At a robot's wrist, a taper bearing's outer ring, 85 mm in diameter, is held in its bore by a screwed cap. The cap's spigot presses in a ring from 78 to 83.4 mm in diameter, and the bearing's cage, which stands out toward the cap, turns within 74 mm. Milling and turning tolerances leave a gap of 0.1 to 1 mm between spigot and outer ring, nominally 0.5 mm, and closing it sets the bearing's preload. Fitters measure it at assembly. Side thrust can reach 10 kN, the waist drive's peak torque at the shortest reach, about 0.8 m. The space is packed with grease. 100 joints a year need one.

A loose ring chosen by measurement takes up the whole spread of the gap, so neither cap nor housing needs a tight depth. I draw it 0.5 mm thick, the nominal gap, and the fitter picks from stock between 0.1 and 1 mm.

The outside is 84.6 mm: it drops into the 85 mm bore without catching, and is still centred within 0.2 mm. The inside is 77 mm, a little smaller than the spigot's 78 mm, so the spigot is supported over its full width, and 1.5 mm clear of the turning cage all round.

The spigot bears on about 680 mm², so 10 kN gives 15 MPa, and the shim won't settle and lose preload. Stainless 304 shim stock comes in even thickness and doesn't rust before fitting. The rings are laser-cut, which lets one drawing serve every thickness without a punch.

CAD program (CadQuery, mm):

```python
"""Preload shim."""

import cadquery as cq

LARGE_OUTER, LARGE_SHOULDER = 85, 78  # 32912
SHIM_T = 0.5  # picked from 0.1 to 1 at assembly, to set the preload


def make_preload_shim():
    return (
        cq.Workplane("XY")
        .circle((LARGE_OUTER - 0.4) / 2)
        .circle((LARGE_SHOULDER - 1) / 2)
        .extrude(SHIM_T)
    )


result = make_preload_shim()
```
